Two of these run fore and aft inside the frame of a small underwater vehicle. They tie its two bulkheads together and pass the lifting load into the frame.

Positions are measured aft from the fore bulkhead's front face:

- Fore bulkhead from 0 to 6.35 mm, aft bulkhead from 433.2 to 439.5 mm; both are aluminium plate, and the part passes through both.
- A vertical lifting leg, a 12.7 mm aluminium rod, meets it at 267 mm.
- A thruster's hanger plate joins it underneath from 92 to 216 mm, and a stay on top from 154 to 182 mm.
- In a snatch lift, each leg pulls up with 676 N and aft with 181 N. The stay helps with the aft pull.
- Seawater gets inside; the ends take glued plugs.

We need 24 a year.

This is a beam between two plates with an upward pull of 676 N part-way along. Taken as simply supported, the moment at the lifting leg is 676 × 264 × 169 / 433 = 69.7 N m. Through the stay, the aft pull moves some load forward, which lowers this.

A 25.4 mm tube with a 3.2 mm wall has a section modulus of 1,100 mm³, so the stress is 63 MPa. Welded 6061 yields at about 105, so the tube is strong enough, and it only needs sawing and one drilled hole.

The hole is 12.8 mm and goes through both walls, so the leg can pass right through and be welded above and below. That matters: with the hole left open, the section would drop to about 400 mm³ and the stress would rise to some 170 MPa.

The tube is 451.5 mm long. It stands 6 mm out of each bulkhead, which gives a fillet weld its ledge.

CAD program (build123d, mm):

```python
"""Rail. X runs aft and Z up; the fore bulkhead's front face is at X = 478."""

import functools
from build123d import *

tube_d, tube_wall, rail_d, plate = 34.925, 3.175, 25.4, 6.35
rear_leg_y = 935
mid_y = 478
overhang = 6
bail_y = 745
bail_d = 12.7
aft_y = rear_leg_y - tube_d / 2 - plate


def drill(at, along, d, depth):
    """The metal that a hole takes away."""
    return Solid.make_cylinder(d / 2, depth, Plane(at, z_dir=along))


rail_span = (mid_y - overhang, aft_y + plate + overhang)
bail_hole = ((bail_y, 0, rail_d / 2), (0, 0, -1), bail_d + 0.1, rail_d)


@functools.cache
def make_rail():
    with BuildPart() as part:
        with BuildSketch(Plane.YZ.offset(rail_span[0])):
            Circle(rail_d / 2)
            Circle(rail_d / 2 - tube_wall, mode=Mode.SUBTRACT)
        extrude(amount=rail_span[1] - rail_span[0])
        add(drill(*bail_hole), mode=Mode.SUBTRACT)
    return part.part


result = make_rail()
```
